- Closes off a side bay of a firefighting robot's welded hull, carries two lamps and backs the track frame.
- Datum: floor, and the robot's middle lengthwise and crosswise.
- Hull wall: outer face 240 mm out, top edge 453 mm up. Its two windows, 20 to 360 mm fore and aft and 255 to 415 mm up, must be enclosed.
- Two track-frame pads are welded to a vertical face 317 mm out, centred 131 mm fore and aft, 170 mm wide, 194 to 264 mm up.
- Lamp seats: 283 mm out, 420 mm up, 262 mm fore and aft, facing 48° above level. Each takes two M4 screws 120 mm apart and a grommet in a 10 mm hole between them.
- Separate 6 mm end plates close the bay. Moving tracks pass 400 mm fore and aft.
- Load: 1.74 kN upward, 61 mm outside the pads' face.
- Wet, outdoors; 120 a year.

The bay needs a floor, a vertical face for the track frame and a sloping lamp seat. I fold all three from one 6 mm sheet of 5052-H32, which bends and welds well. Two bends replace two long welds that would have to be watertight.

The floor lies 165 mm up, below both windows and pads. The vertical face ends at 389 mm, where a 42° slope through the lamp centres meets it. The slope's inner edge then lands on the hull wall at 450 mm, just under its top.

The piece is 772 mm long. With the two end plates the bay measures 784 mm, so 8 mm stay free before the moving tracks at each end.

Inside bend radii are 9 mm, one and a half times the thickness. The sheet also gives the M4 lamp screws 6 mm of thread, so no nuts are needed inside the closed bay. Laser cutting makes all holes before folding, and the lamp threads are tapped.

The part in CadQuery (millimetres):

```python
"""Sponson."""

import math
import cadquery as cq


def sin(a):
    return math.sin(math.radians(a))


def cos(a):
    return math.cos(math.radians(a))


def polar(r, a, about=(0, 0)):
    return (about[0] + r * cos(a), about[1] + r * sin(a))


def heading(p, q):
    return math.degrees(math.atan2(q[1] - p[1], q[0] - p[0]))


def turns(line):
    """The angle by which a line of corners turns to the left at each inner corner."""
    return [(heading(q, r) - heading(p, q) + 180) % 360 - 180 for p, q, r in zip(line, line[1:], line[2:])]


def beside(line, d):
    """The same line, d further to its left."""
    ways = [heading(*line[:2])] + [heading(p, q) for p, q in zip(line, line[1:])]
    return [polar(d / cos(t / 2), w + t / 2 + 90, p) for p, w, t in zip(line, ways, [0, *turns(line), 0])]


HULL_U = 240
SPONSON_T = 6
SPONSON_X, SPONSON_U, SPONSON_KNEE, SPONSON_SLOPE = 392, 317, 389, 42
SPONSON_L = (SPONSON_U - HULL_U - SPONSON_T * sin(SPONSON_SLOPE)) / cos(SPONSON_SLOPE)  # the slope's lower edge meets the side wall
SPONSON_LOW = 165
SPONSON_TOP = polar(SPONSON_L, 180 - SPONSON_SLOPE, (SPONSON_U, SPONSON_KNEE))
SPONSON = dict(
    line=[(HULL_U, SPONSON_LOW), (SPONSON_U, SPONSON_LOW), (SPONSON_U, SPONSON_KNEE), SPONSON_TOP],
    t=SPONSON_T,
    r=9,
    width=2 * (SPONSON_X - SPONSON_T),
)
LAMP_X = 262
LAMP_UP = 46
LAMP_SCREW_X = 60


def folded_sheet(line, t, r, width):
    inner = beside(line, t)
    sheet = cq.Workplane("XZ").polyline([*line, *reversed(inner)]).close().extrude(width / 2, both=True)
    for p, q, a in zip(line[1:-1], inner[1:-1], turns(line)):
        sheet = sheet.edges(cq.selectors.NearestToPointSelector((p[0], 0, p[1]))).fillet(r + t * (a > 0))
        sheet = sheet.edges(cq.selectors.NearestToPointSelector((q[0], 0, q[1]))).fillet(r + t * (a < 0))
    return sheet


SPONSON_SLOPE_PLACE = cq.Plane((SPONSON_U, 0, SPONSON_KNEE), (0, 1, 0), (sin(SPONSON_SLOPE), 0, cos(SPONSON_SLOPE)))
LAMP_PLACES = [(x, LAMP_UP) for x in (-LAMP_X, LAMP_X)]

sponson = (
    folded_sheet(**SPONSON)
    .copyWorkplane(cq.Workplane(SPONSON_SLOPE_PLACE))
    .pushPoints([(x + dx, y) for x, y in LAMP_PLACES for dx in (-LAMP_SCREW_X, LAMP_SCREW_X)])
    .hole(4, SPONSON_T)
    .pushPoints(LAMP_PLACES)
    .hole(10, SPONSON_T)
)

result = sponson
```
